The upper panel of a chair cushion's washable cover is yours. It lies on foam and is sewn all round to an upright border: one strip along the front and sides, and the panel above the zip across the rear.

Datum: the cushion's underside on the centreline, y forward. The cushion's plan has corners at (±110, 65), (±164, 92), (±202, 205) and (±202, 421), radii 35, 45, 300 and 45. Its sides are upright to z = 35, where the edge is rounded by 3 mm; the top then rises another 3 mm over the outer 30 mm and is flat in the middle. The border is 0.5 mm thick, lies on that plan and ends at z = 33. Your panel goes inside it.

Guests slide on and off it all evening, and it goes through the wash every week. 50,000 a year.

Polyester cloth, 0.5 mm thick, suits weekly washing: it dries fast and keeps its white. The panel is cut from the roll as one piece, so there is no seam where people sit.

It follows the foam's crown, turns over the rounded edge and runs down inside the border. The border's edge is at z = 33, and I carry the panel on to z = 27. That gives a 6 mm seam allowance all round, enough for the stitches to hold when someone slides across and pulls the cloth sideways, since the edge is kept from fraying.

The seam therefore lies on the upright side, just below the rounded edge, and not on top where it would be sat on. The panel's edge ends up inside the cover. If it were only cut, in a weekly wash woven polyester would fray through those 6 mm towards the stitches. I therefore have the edge overlocked all round with polyester thread before the panel is sewn in. The overlocker's knife stays off, so that the full 6 mm remain. The panel sits one cloth thickness in from the cushion's plan, so the border closes over it on the plan itself, and the border's upper edge stands just over 0.5 mm proud of the panel.

The part in FreeCAD (millimetres):

```python
"""Cover top: its seam allowance lies inside the border.

z = 0 is the cushion's underside. Only FOOT, KNEE, TOP and STRAP_Z are measured from the floor, 449 lower:
they place the cushion's cut corner at the strap round the chair's upright.
"""

from math import atan2, cos, degrees, pi, radians, sin, tan

import FreeCAD as App
import Part
from FreeCAD import Vector

FOOT, KNEE, TOP = Vector(177, 0, 4.6), Vector(133, 77, 500), Vector(172, 1, 918)
KNEE_R = 1000
CLOTH, CUSHION_H, CUSHION_EDGE_R = 0.5, 35, 3
CROWN_H, CROWN_W = 3, 30
CUSHION_REAR, CUSHION_FRONT, CUSHION_X, CUSHION_WAIST = 65, 421, 202, 205
CORNER_ANGLE, CORNER_RUN = 27, 34  # the cut corner that lies against an upright
CUSHION_RADII = (35, 45, 300, 45)
BORDER_Z = (2.5, 33)
SEAM = 6
STRAP_Z = 468
STRAP_T = 1.2
STRAP_R = 15.7
Z = Vector(0, 0, 1)
LEG, BACK = KNEE - FOOT, TOP - KNEE
KNEE_ANGLE = LEG.getAngle(BACK)
LEG_RUN = LEG.Length - KNEE_R * tan(KNEE_ANGLE / 2)
KNEE_RUN = KNEE_R * KNEE_ANGLE


def facing(origin, axis, toward):
    """A place with its z along the axis, and its x as near to `toward` as can be."""
    return App.Placement(origin, App.Rotation(toward, Vector(), axis, "ZXY"))


def station(run):
    """The place so far along an upright, from its own foot."""
    bent = min(max(run - LEG_RUN, 0), KNEE_RUN)
    knee = App.Placement(Vector(KNEE_R, 0, LEG_RUN), App.Rotation(Vector(0, 1, 0), degrees(bent / KNEE_R)))
    return knee * App.Placement(Vector(-KNEE_R, 0, run - LEG_RUN - bent), App.Rotation())


def post(z):
    """The point on an upright's axis at that height."""
    upright_place = facing(FOOT, LEG, BACK)
    run = z
    for _ in range(5):
        run += z - (upright_place * station(run)).Base.z
    return (upright_place * station(run)).Base


CORNER_WAY = Vector(cos(radians(CORNER_ANGLE)), sin(radians(CORNER_ANGLE)), 0)
TOUCH = post(STRAP_Z) - Z * STRAP_T + Z.cross(CORNER_WAY) * (STRAP_R + 1.5 * STRAP_T + CLOTH)
CORNERS = [TOUCH + CORNER_WAY * ((CUSHION_REAR - TOUCH.y) / CORNER_WAY.y), TOUCH + CORNER_WAY * CORNER_RUN,
           Vector(CUSHION_X, CUSHION_WAIST, 0), Vector(CUSHION_X, CUSHION_FRONT, 0)]
CUSHION_HALF = [(p.x, p.y, r) for p, r in zip(CORNERS, CUSHION_RADII)]


def rounded_outline(half, inset, z):
    """A symmetric outline from the (x, y, radius) corners of its right half."""
    corners = [*half, *[(-x, y, r) for x, y, r in half[::-1]]]
    points = [Vector(x, y, z) for x, y, _ in corners]
    # Outward normal of the side that leaves each corner
    normals = [(end - start).cross(Z).normalize() for start, end in zip(points, points[1:] + points[:1])]
    arcs = []
    for i, (_, _, r) in enumerate(corners):
        n1, n2 = normals[i - 1], normals[i]
        centre = points[i] - (n1 + n2) * (r / (1 + n1.dot(n2)))
        middle = (n1 + n2).normalize()
        arcs.append(Part.Arc(*[centre + n * (r - inset) for n in (n1, middle, n2)]))
    edges = []
    for i, arc in enumerate(arcs):
        edges.append(Part.LineSegment(arcs[i - 1].EndPoint, arc.StartPoint).toShape())
        edges.append(arc.toShape())
    return Part.Wire(edges)


def pad(depth, z):
    """The crowned pad above z, so far under the cover's face."""
    slope = atan2(CROWN_H, CROWN_W)
    drop = depth * tan(pi / 4 - slope / 2)
    rim = CUSHION_H - drop
    inset = CLOTH + depth
    rise = CROWN_H - depth + drop
    base = Part.Face(rounded_outline(CUSHION_HALF, inset, z)).extrude(Z * (rim - z))
    crown = Part.makeLoft([
        rounded_outline(CUSHION_HALF, inset, rim),
        rounded_outline(CUSHION_HALF, inset + rise / tan(slope), rim + rise),
    ], True, True)
    body = base.fuse(crown).removeSplitter()
    rim_edges = [e for e in body.Edges if abs(e.CenterOfMass.z - rim) < 0.01]
    return body.makeFillet(CUSHION_EDGE_R - depth, rim_edges)


z = BORDER_Z[1] - SEAM

# The lower edge is overlocked all round before sewing; its thread is left out
result = pad(0, z).cut(pad(CLOTH, z))
Part.show(result)
```
